- Joins the upright stem of a caster to the leg below it, in a welded steel fork.
- Above: a round stem. Its lower end is 24.8 mm thick, under a collar of 31 mm.
- Below: a 40 × 40 × 2 mm square tube, centred on the stem's axis and raked back 9.5 degrees, so its cut end measures 40.6 × 40 mm.
- Weld fillets are 3 mm.
- Load: up to 740 N upward at the wheel over a bump, 173 mm behind the stem's axis, which makes 128 N m here.
- Painted after welding; runs in mud.
- Needed: 24 a year.

A round stem and a thin square tube share no edge that could be welded, so a plate has to lie between them. It is mild steel S235, laser cut and not bent.

The plate is 48 mm square, which leaves at least 3.7 mm outside the tube on every side for the 3 mm fillet. Its 25 mm hole takes the stem's end with 0.1 mm all round, so the stem is centred before it is welded, and the collar rests on top.

Thickness follows from the bending between stem and tube wall. 128 N m over 38 mm is 3.4 kN in each wall, 6.6 mm from the stem's edge: 22 N m on a section of 48 × 8² / 6 = 512 mm³, or 43 MPa. The hole alone doesn't keep the stem upright during welding, since 0.2 mm of play over 8 mm lets it lean 1.4 degrees; the collar does, held down flat on the plate.

The part in CadQuery (millimetres):

```python
"""Leg cap."""

import cadquery as cq

SWIVEL_BEARING = (25, 47, 12)
CAP = 48
CAP_T = 8
SEAT_PRESS = 0.02  # of an outer ring in its seat, N7


def fits(bearing):
    """Shaft, seat and width for a bearing."""
    return bearing[0], bearing[1] - SEAT_PRESS, bearing[2]


STEM_D, _, _ = fits(SWIVEL_BEARING)

cap = (
    cq.Workplane("XY")
    .rect(CAP, CAP)
    .extrude(CAP_T)
    .edges("|Z")
    .fillet(4)
    .faces(">Z")
    .workplane()
    .hole(STEM_D)
)

result = cap
```
